- Supports the free end of a steel worm shaft, deep in a blind hole in an aluminium gear housing.
- Journal 4.96 mm across, ground and hardened; its end, with a 0.4 mm chamfer, stops 0.5 mm short of the hole's floor.
- Seat reamed to 8 mm. The last 0.6 mm before the floor is only 7.8 mm across. A flared mouth begins 5.3 mm from the floor.
- The worm's thread begins 11 mm from the floor.
- About 2,870 rpm at rated load, both ways. Radial load 56 N rated and 85 N for up to a minute; no thrust.
- Grease lies in the room outside. No service.
- 50,000 a year, fitted from the open end with a long mandrel.

Speed is the difficulty here, more than load. A 5 mm journal at 2,870 rpm slides at 0.75 m/s. The bush is 6 mm long, with 4.8 mm of plain bore between its lead-ins, but the journal is full size only from 0.9 mm off the floor, so it bears on 4.5 mm. There 56 N gives 2.5 MPa, hence about 1.87 MPa·m/s. That is slightly over the usual limit of about 1.8 for oil-filled sintered bronze, so the bush as drawn is too short. It must be 7 mm long: it then bears on 5.5 mm, where 56 N gives 2.0 MPa and about 1.53 MPa·m/s, and it still ends 4 mm short of the worm's thread. Running at rated load must be tested all the same; the 85 N peak goes beyond the limit even with the longer bush, but only briefly.

The wall is 1.5 mm. The outside is 0.03 mm over the seat, for a press fit that needs no other fixing, and the mandrel keeps the bore to size.

Both ends have the same lead-ins, so the bush can't be put in the wrong way round. The outer one also clears the narrower 7.8 mm at the bottom of the seat, which lets the bush reach the floor.

The model, in OpenSCAD:

```openscad
// Tip bush.

$fn = 96;

bore = 5;
outside = 8;
length = 6;
press = 0.03;
LEAD_IN = 0.6;

function reversed(points) = [for (i = [len(points) - 1 : -1 : 0]) points[i]];

// A pressed chamfer, from the wall to the end face: it starts with a flat, so that the punch has no feather edge.
function lead_in(radius, end, across, along) = [
    [radius, end + LEAD_IN * along],
    [radius + 0.15 * across, end + LEAD_IN * along],
    [radius + 0.45 * across, end]
];

// A sintered bush from z = 0, with lead-ins at both ends.
module bush(bore, outside, length, press) {
    r = bore / 2;
    big = (outside + press) / 2;
    rotate_extrude()
        polygon(concat(
            lead_in(r, 0, 1, 1),
            reversed(lead_in(big, 0, -1, 1)),
            lead_in(big, length, -1, -1),
            reversed(lead_in(r, length, 1, -1))
        ));
}

bush(bore, outside, length, press);
```
